A walking robot's head nods on a micro servo, and one side piece carries the head from the servo's 18 mm disc horn. Take the nod axis as origin, with distances forward and up: the horn's face and the flat side of the head's inner block lie in one plane, the horn is fixed by two 1.7 mm screws from behind, 6.5 mm above and below the axis, and the block has screw holes at (16, 15) and (6, 15). The horn's centre screw, with a 3.2 mm head, must stay within reach, the head's skin passes 6 to 7 mm outside the plane, the servo can stall at 0.08 N m, and 20 pieces are needed a year to match a hand-made wooden body.

Horn and block share a plane, so a flat plate does the job, and I rout it from 6 mm mahogany to match the body. That leaves about 1 mm to the skin beside the block, and less behind it, so the two outer screws are countersunk.

The lower end is a rounded hub, at least 9.4 mm from the axis to each straight side, and backs all of the horn but its rim. From there the plate leans forward to the two block screws, with 4 mm of wood between their centres and the top edge.

At stall the horn's screws, 13 mm apart, see 80 / 13 = 6 N each, and the block's, 10 mm apart, see 8 N. The horn's screws cut their own thread in 1.2 mm pilots, and the others pass through 2.2 mm holes. A 4 mm hole on the axis lets a driver and the centre screw through.

The part in FreeCAD (millimetres):

```python
"""Head bracket."""

import math

import FreeCAD as App
import Part
from FreeCAD import Vector

HORN_SCREW_R = 6.5
FINE_PILOT = 1.2
CLEAR = 2.2
HORN_ACCESS = 4
WOOD, WOOD_EDGE = 6, 1
BRACKET_HUB = 9.5
BRACKET_EAR, BRACKET_SCREWS, COUNTERSINK = 4, [(-16, 15), (-6, 15)], 4.2


def outline(corners):
    """A face through corners (x, y, radius), each rounded by its radius."""
    points = [Vector(x, y, 0) for x, y, _ in corners]
    arcs = []
    for i, (_, _, radius) in enumerate(corners):
        corner = points[i]
        before = (points[i - 1] - corner).normalize()
        after = (points[(i + 1) % len(points)] - corner).normalize()
        half = before.getAngle(after) / 2
        setback = radius / math.tan(half)
        middle = (before + after).normalize() * (radius / math.sin(half) - radius)
        arcs.append(Part.Arc(corner + before * setback, corner + middle, corner + after * setback).toShape())
    edges = []
    for i, arc in enumerate(arcs):
        start = arcs[i - 1].Vertexes[-1].Point
        end = arc.Vertexes[0].Point
        edges += [Part.LineSegment(start, end).toShape(), arc]
    return Part.Face(Part.Wire(edges))


def drill(piece, holes):
    """Through holes (x, y, diameter) in the piece."""
    for x, y, d in holes:
        piece = piece.cut(Part.makeCylinder(d / 2, WOOD + 2, Vector(x, y, -WOOD / 2 - 1)))
    return piece


def plank(face, holes):
    """A piece of the hardwood board about its middle plane, with all edges rounded over."""
    part = face.translated(Vector(0, 0, -WOOD / 2)).extrude(Vector(0, 0, WOOD))
    edges = [e for e in part.Edges if abs(abs(e.CenterOfMass.z) - WOOD / 2) < 1e-4]
    part = part.makeFillet(WOOD_EDGE, edges)
    return drill(part, holes)


BRACKET_HOLES = [(0, 0, HORN_ACCESS), (0, HORN_SCREW_R, FINE_PILOT), (0, -HORN_SCREW_R, FINE_PILOT), *[(-y, z, CLEAR) for y, z in BRACKET_SCREWS]]


def bracket_face():
    """x is forward."""
    (front, top), (back, _) = BRACKET_SCREWS
    return outline([(-BRACKET_HUB, -BRACKET_HUB, 9.3), (5.3, -BRACKET_HUB, 9.3), (6.5 - front, top + BRACKET_EAR, 3.8), (-back - 5.5, top + BRACKET_EAR, 4), (-BRACKET_HUB, 4, 9.3)])


part = plank(bracket_face(), BRACKET_HOLES)
for y, z in BRACKET_SCREWS:
    part = part.cut(Part.makeCone(0, COUNTERSINK / 2, COUNTERSINK / 2, Vector(-y, z, WOOD / 2 - COUNTERSINK / 2)))

result = part
Part.show(result)
```
